Rain and dust must stay out of the joint round a robot's hinged lid, which is opened daily outdoors. The lid measures 501 x 288 mm with 45 mm corners, weighs 22 N and rests on a hard seat along its rim. Inside that seat the frame has a step, 7 mm wide and 3 mm below the lid's underside; its outer wall lies 4 mm in from the lid's edge. The hinges are at one short end and a hand-turned latch at the other, and the seal may load the latch with no more than 30 N. One per robot, 100 a year.

The latch load decides this part. I use extra-soft closed-cell foam, 4 mm thick, so the 3 mm step squeezes it by a quarter, at about 14 kPa. The loop is 1.46 m long. At 3 mm wide it pushes with 1,460 × 3 × 0.014 = 61 N. Half of that reaches the latch, less half the lid's weight: about 20 N. Foam as wide as the step would give 60 N there.

It is laser-cut as one closed ring from self-adhesive sheet, so no joint can open at a corner. The outline is 491 x 278 mm with 40 mm corners. That leaves 1 mm to the step's outer wall and 3 mm inside for the foam to spread. The hard seat, not the foam, carries whatever stands on the lid.

The part in build123d (millimetres):

```python
"""Lid gasket."""

from build123d import *

LID_X = 250.5
LID_Y = 144
LID_R = 45
SEAT_W = 5
SOFT_T = 4
LID_GASKET_W = 3


def lid_shape(inset):
    """Length, width and corner radius of the lid's outline, drawn in by inset."""
    return 2 * (LID_X - inset), 2 * (LID_Y - inset), LID_R - inset


with BuildPart() as gasket:
    with BuildSketch():
        RectangleRounded(*lid_shape(SEAT_W))
        RectangleRounded(*lid_shape(SEAT_W + LID_GASKET_W), mode=Mode.SUBTRACT)
    extrude(amount=SOFT_T)

result = gasket.part
```
